The magnetic gripper of a palletizing robot has a heavy plate that jumps up 38 mm inside it. Guards keep hands out. This one covers a long side; two per gripper, 600 a year.

Datum: the lower edge of the two side guards, heights upward. Their outer faces are 1,077 mm apart and they end at 393 mm. Near each upright edge they have pilot holes for 4.2 mm tapping screws, at 56 and 336 mm, 17.5 mm behind the plane of the frame's tabs. The tabs stand 345 mm to each side of the middle, with M8 threads at 61 and 101 mm; straps that carry the gripper's pan are clamped over your guard by the same screws. The pan's wall begins 1 mm under the datum. Close the top edge too, so nobody meets a raw sheet edge there. The gripper's payload is tight, so keep it light. Painted, indoors, occasional knocks from cans.

This is a large, light cover, so I cut it by laser from 1.5 mm DC01 sheet and fold it on a press brake; 600 a year wouldn't repay a stamping tool.

It is 1,080 mm long and 396 high. Both ends turn inward by 30 mm and lap over the side guards, whose outer faces are 1,077 mm apart plus two sheets. These lips carry 5 mm holes for the tapping screws, which tie the four guards into one stiff frame. The top edge turns in by 30 mm as well: it hides the cut edge and keeps a metre of thin sheet from flapping. The bottom stays plain, because the pan's wall carries on 1 mm below it.

Four 11 mm holes meet the M8 threads in the tabs. They leave 1.5 mm all round for the spread of a welded frame, so the corner screws decide where the guard sits. Cut edges are broken by 0.25 mm.

The model, in FreeCAD:

```python
"""Long guard.

The origin is the middle of its outer face, 198 mm above the brief's datum; x runs along the guard, y up and z inward.
GUARD_TOP, GUARD_BOTTOM and GUARD_SCREW_Z are heights from the robot's flange; GUARD_BOTTOM is the brief's datum.
"""

import math
import FreeCAD as App
import Part
from FreeCAD import Vector

SHEET_BREAK = 0.25
TAPPING_CLEAR = 5
ADAPTER_H = 444
HEAD = (1080, 840)
GUARD_TOP = -360
GUARD_BOTTOM = -756
SHEET_T = 1.5
GUARD_LIP, GUARD_SCREW_Z, GUARD_SCREW_IN = 30, (-420, -700), 19
HEAD_DECK_T = 10
BEAM = (40, 60)
CROSS_X = 345
BEAM_Z = -ADAPTER_H - HEAD_DECK_T - BEAM[1] / 2
TAB_HOLES = (-111, -151)
CROSS_Z, GUARD_MIDDLE = BEAM_Z - BEAM[1], (GUARD_TOP + GUARD_BOTTOM) / 2
CORNER_SCREWS = [(Vector(hand * HEAD[0] / 2, z - GUARD_MIDDLE, GUARD_SCREW_IN), Vector(hand, 0, 0)) for hand in (-1, 1) for z in GUARD_SCREW_Z]
TAB_SCREWS = [(Vector(hand * CROSS_X, CROSS_Z + z - GUARD_MIDDLE, SHEET_T), Vector(0, 0, 1)) for z in TAB_HOLES for hand in (-1, 1)]
LONG_GUARD_FOLDS = (HEAD[0], GUARD_TOP - GUARD_BOTTOM, SHEET_T, (GUARD_LIP, GUARD_LIP, GUARD_LIP, 0))
LONG_GUARD_HOLES = [(CORNER_SCREWS, TAPPING_CLEAR), (TAB_SCREWS, 11)]


def hole_cutters(patterns):
    """Holes drilled through the sheet, each from a place on its surface and the way out of it."""
    return [Part.makeCylinder(d / 2, SHEET_T + 2, place + way, way * -1) for places, d in patterns for place, way in places]


def folded(length, width, thick, walls, broken):
    """A sheet with its underside on z = 0 and walls bent up toward +x, +y, -x and -y; outside sizes, inner radius one thickness, cut edges broken by so much."""
    reach = [(length, width)[k % 2] / 2 - (2 * thick if wall else 0) for k, wall in enumerate(walls)]
    sheet = Part.makeBox(reach[0] + reach[2], reach[1] + reach[3], thick, Vector(-reach[2], -reach[3], 0))
    flanges = []
    for k, wall in enumerate(walls):
        if not wall:
            outward = App.Rotation(Vector(0, 0, 1), 90 * k).multVec(Vector(1, 0, 0))
            cut = [e for e in sheet.Edges if e.CenterOfMass.dot(outward) > reach[k] - 0.01 and e.BoundBox.ZLength < thick / 2]
            sheet = sheet.makeChamfer(broken, cut)
            continue

        # Each wall is made toward +x, then turned to its side
        left, right = (reach[n] - (thick if walls[n] else 0) for n in ((k + 1) % 4, k - 1))

        def point(x, z):
            return Vector(reach[k] + x, left, z)

        def bend(radius):
            return point(radius * math.sqrt(0.5), 2 * thick - radius * math.sqrt(0.5))

        profile = Part.Wire([
            Part.Arc(point(0, 0), bend(2 * thick), point(2 * thick, 2 * thick)).toShape(),
            Part.makeLine(point(2 * thick, 2 * thick), point(2 * thick, wall)),
            Part.makeLine(point(2 * thick, wall), point(thick, wall)),
            Part.makeLine(point(thick, wall), point(thick, 2 * thick)),
            Part.Arc(point(thick, 2 * thick), bend(thick), point(0, thick)).toShape(),
            Part.makeLine(point(0, thick), point(0, 0)),
        ])
        flange = Part.Face(profile).extrude(Vector(0, -left - right, 0))

        # The bends and uprights at both ends, and the long edges along the top
        cut = [
            e for e in flange.Edges
            if isinstance(e.Curve, Part.Circle)
            or e.BoundBox.ZLength > 2 * thick
            or (e.CenterOfMass.z > wall - 0.01 and e.BoundBox.YLength > 2 * thick)
        ]
        flange = flange.makeChamfer(broken, cut)
        flanges.append(flange.rotated(Vector(0, 0, 0), Vector(0, 0, 1), 90 * k))
    return sheet.multiFuse(flanges).removeSplitter()


guard = folded(*LONG_GUARD_FOLDS, SHEET_BREAK)
guard = guard.cut(hole_cutters(LONG_GUARD_HOLES))

result = guard
Part.show(result)
```
